A 1 kg camera ball hangs under a drone's nose on four soft mounts. This plate joins the mounts to the ball's pan motor.
- Datum: the pan axis.
- The mounts stand on a deck below and end in M4 studs at the corners of a 76 mm square.
- The pan motor, 40 across, hangs under the plate. It has four M3 threads on a 30 mm circle, toward the mounts.
- A slip ring with a 22 mm flange is screwed to the motor's top face. It must stay on the motor when the ball is taken off downward.
- Cables pass on all sides; room for 110 x 110.
- Loads: 30 N down in a 3 g landing, and 10 N sideways at the ball's centre, 138 below.
- It must not flex visibly, or the picture shakes.
- 120 a year.

All the interfaces lie in one plane, so a flat laser-cut plate does the job. I use 1.9 mm 6061.

The side load is worst along a diagonal, where the mounts are 107.5 apart. One mount then carries 30/4 = 7.5 N plus 10 x 138/107.5 = 13 N, together about 20 N. From the motor's edge to the mount is 34 mm, so an arm bends with 0.69 N m. At 25 mm wide it has a modulus of 15 mm³, which gives 46 MPa, far below yield, and it gives way by under 0.3 mm.

Only the diagonals carry load. I start from a 92 mm square and cut a 30 mm radius scoop from each side. That leaves four arms, 25 wide at their narrowest, and room for cables between them. The centre hole is 23, so the slip ring's flange passes through and leaves with the motor. The motor's holes are 3.4 and the studs' 4.5.

The part in FreeCAD (millimetres):

```python
"""Gimbal plate."""

import math
import FreeCAD as App
import Part
from FreeCAD import Vector

STATOR_PCD = 30
DAMPER_PITCH = 76
GIMBAL_PLATE_T = 1.9
SLIP_FLANGE_D = 22


def square(pcd):
    """Four places on a circle, set diagonally."""
    return [(a * pcd / math.sqrt(8), b * pcd / math.sqrt(8)) for a, b in ((1, 1), (-1, 1), (-1, -1), (1, -1))]


side = DAMPER_PITCH + 16
plate = Part.makeBox(side, side, GIMBAL_PLATE_T, Vector(-side / 2, -side / 2, 0))
corners = [e for e in plate.Edges if e.BoundBox.ZLength > GIMBAL_PLATE_T / 2]
plate = plate.makeFillet(8, corners)

scallop = Part.makeCylinder(30, GIMBAL_PLATE_T, Vector(DAMPER_PITCH / 2 + 22, 0, 0))
cuts = [scallop.rotated(Vector(0, 0, 0), Vector(0, 0, 1), a) for a in (0, 90, 180, 270)]
cuts.append(Part.makeCylinder(SLIP_FLANGE_D / 2 + 0.5, GIMBAL_PLATE_T))
for x, y in square(STATOR_PCD):
    cuts.append(Part.makeCylinder(3.4 / 2, GIMBAL_PLATE_T, Vector(x, y, 0)))
for x in (-DAMPER_PITCH / 2, DAMPER_PITCH / 2):
    for y in (-DAMPER_PITCH / 2, DAMPER_PITCH / 2):
        cuts.append(Part.makeCylinder(4.5 / 2, GIMBAL_PLATE_T, Vector(x, y, 0)))

result = plate.cut(cuts).removeSplitter()
Part.show(result)
```
